Air tubes run from a fixed base to a carriage that slides back and forth by 99 mm. Where they arrive they must not sag on to the guide rod and its supports. I need an arm on the carriage that carries them.

Zero is on the carriage's flat top, 20 mm in from its rear edge. There are two M3 threads, 5 and 14 mm behind zero, in line towards the edge. The bundle crosses at right angles behind the carriage and hangs under your piece: two rows of four 4 mm tubes and one thin lead. Its top lies 3 mm below the carriage's top. A cable tie, 3.6 wide and 1 thick, goes round bundle and arm; its inner sides stand 32.8 and 55.8 mm behind zero.

Allow 5 N for weight and drag. The tie must not slip along or off. Looking towards the edge, there is 10 mm of room to the right of the threads' line, but only 6.7 mm to the left: there the carriage has an 8 mm key hole, centred 11 mm from the line and 10 mm behind zero, which must stay open for a screw beneath. We need 200 a year.

The carriage's top lies just above the bundle, so a flat strip is enough: screwed on top, it reaches over the rear edge and the tubes hang beneath it. No bend is needed, and it is laser-cut complete.

I take 2 mm mild steel, 11 wide, which clears the key hole's rim by 1.2 mm. The load of 5 N acts about 24 mm behind the carriage's edge and gives 120 N mm there, or 16 MPa. Steel also keeps the strip thin enough for a small cable tie to go round it.

Two holes of 3.4, at 5 and 14 mm, keep the strip from turning when the bundle drags sideways.

The tie passes through two slots, 4.8 x 2.2, centred at 32.3 and 56.3 mm. They leave 0.6 mm round the tie's section, so it threads easily but cannot wander along the strip or come off its end. The strip is 60 long, which leaves 2.6 mm of metal behind the last slot. The outer corners are rounded by 2, to spare the tubes.

The part in FreeCAD (millimetres):

```python
"""Tube stay."""

import FreeCAD as App
import Part
from FreeCAD import Vector

CLEAR = {2.5: 2.9, 3: 3.4, 4: 4.5, 5: 5.5}
ROD_Z = 25
BUSH_H = 11
CARRIAGE_T = 10
CARRIAGE = (17, 84, ROD_Z + BUSH_H)
TABLE = CARRIAGE[2] + CARRIAGE_T  # the carriage's top
STAY, STAY_W, STAY_L, STAY_T, STAY_SCREWS = (236, 184, TABLE), 11, 60, 2, [(0, 5), (0, 14)]  # carries the tubes over the right rod
TIE_W = 3.6
TIE_T = 1
TIE_SPAN = (-9.2, 13.8)
TIE_Z = 36
STAY_TIE = (STAY[0], 226, TIE_Z)


def both(size):
    return -size / 2, size / 2


def block(xs, ys, zs, r=0):
    box = Part.makeBox(xs[1] - xs[0], ys[1] - ys[0], zs[1] - zs[0], Vector(xs[0], ys[0], zs[0]))
    if not r:
        return box
    upright = [e for e in box.Edges if e.BoundBox.XLength < 1e-4 and e.BoundBox.YLength < 1e-4]
    return box.makeFillet(r, upright)


def drill(spots, d, depth):
    return [Part.makeCylinder(d / 2, depth, Vector(x, y, 0)) for x, y in spots]


def window(centre, size, zs, play=0, r=0.5):
    xs, ys = [(c - s / 2 - play, c + s / 2 + play) for c, s in zip(centre, size)]
    return block(xs, ys, zs, r)


stay = block(both(STAY_W), (0, STAY_L), (0, STAY_T), 2)
cuts = drill(STAY_SCREWS, CLEAR[3], STAY_T)
for y, side in zip(TIE_SPAN, (-1, 1)):
    cuts.append(window((0, STAY_TIE[1] - STAY[1] + y + side * TIE_T / 2), (TIE_W, TIE_T), (0, STAY_T), 0.6))

result = stay.cut(cuts).removeSplitter()
Part.show(result)
```
